A power module's steel cover has to be bonded to the roof of its bay, and across a seam to its own rear panel, so that radio noise stays inside. The cover is 104.4 wide and 0.8 thick. Taking its rear top edge as datum, the roof lies 1.5 mm above, though a bad bay may press the piece quite flat.

The rear panel, 1 mm thick, stands under the cover with its outer face level with the edge; its top is 1.2 below the cover's top. The module is pushed in front end first, so the roof's edge wipes over the piece from front to rear, and drags the other way on removal. Make 50,000 a year, for a dry, warm place.

Many light contacts follow an uneven roof better than one stiff one, so the strip has 21 fingers, each 3.9 wide with 0.6 mm slots, 93.9 mm in all. It is phosphor bronze, 0.1 mm thick, stamped and formed in a progressive die with the fingers along the grain.

Each finger is an arch 22 long and 2.6 high, so a roof 1.5 mm above presses it down by 1.1. The peak lies toward the rear. The front slope, which the roof's edge meets first, therefore rises at only 11 degrees.

The front land, 6 mm long, is taped to the cover. The rear end is a hook round the cover's edge and is free to slide, because an arch pressed flat grows about 0.6 mm longer. The hook's tail runs 6 mm forward against the cover's underside and folds back to the cover's edge, to press on the cover above and the panel below. With a radius of 0.25 mm inside its bends the fold is 0.8 mm high, so the 0.4 mm seam squeezes it by half wherever the hook slides. A plain tail that slopes across the seam fails to hold the panel: it reaches only 0.015 mm below the panel's top, and a roof at 1.5 mm pushes the hook 0.4 mm to the rear, which leaves such a tail 0.02 mm clear.

Pressed quite flat, the fingers come near their yield point, and that needs a test.

The model, in CadQuery:

```python
"""Grounding strip."""

import cadquery as cq

COVER_T = 0.8
FILM = 0.1
FINGERS, FINGER_PITCH, FINGER_GAP, FINGER_H = 21, 4.5, 0.6, 2.6
FINGER_SPAN, FINGER_LAND, SEAM = 22, 6, 0.4     # the strip's hook is sprung across the seam over the panel
HOOK_TAIL = 6                                   # runs forward under the cover and folds back to its edge

SIDES = (-1, 1)


def folded(plane, points, t, radius):
    """Closed section of a sheet folded along a mid-line, with the radius inside its bends."""
    mid = [cq.Vector(*p) for p in points]
    ways = [(b - a).normalized() for a, b in zip(mid, mid[1:])]
    stops = [(mid[0], ways[0])]  # where flats and bends meet
    for corner, a, b in zip(mid[1:], ways, ways[1:]):
        setback = (radius + t / 2) * (b - a).Length / (b + a).Length
        stops += [(corner - a * setback, a), (corner + b * setback, b)]
    stops.append((mid[-1], ways[-1]))
    skins = [[(p.x + way.y * s * t / 2, p.y - way.x * s * t / 2) for p, way in stops] for s in SIDES]

    section = cq.Workplane(plane).moveTo(*skins[1][0])
    for skin in (skins[0], skins[1][::-1]):
        section = section.lineTo(*skin[0]).lineTo(*skin[1])
        for bend_end, flat_end in zip(skin[2::2], skin[3::2]):
            section = section.tangentArcPoint(bend_end, relative=False).lineTo(*flat_end)
    return section.close()


t, half = FILM, (FINGERS * FINGER_PITCH - FINGER_GAP) / 2
under, root = -COVER_T - t / 2, -2
fold = under + t - 2 * SEAM  # free, the fold is twice as high as the seam
land = root - FINGER_SPAN

strip = folded("YZ", [(0, fold), (-HOOK_TAIL, fold), (-HOOK_TAIL, under), (0.4, under),  # the panel presses the fold's free end up
                      (0.4, t / 2), (root, t / 2),  # the hook slides on the edge
                      (root - FINGER_SPAN * 0.4, FINGER_H), (land, t / 2), (land - FINGER_LAND, t / 2)],  # the land is taped
               t, 0.25).extrude(half, both=True)

gaps = (
    cq.Workplane("XY", origin=(0, (land + root) / 2, 0))
    .rarray(FINGER_PITCH, 1, FINGERS - 1, 1)
    .rect(FINGER_GAP, FINGER_SPAN - 2)
    .extrude(2 * FINGER_H)
)

result = strip.cut(gaps)
```
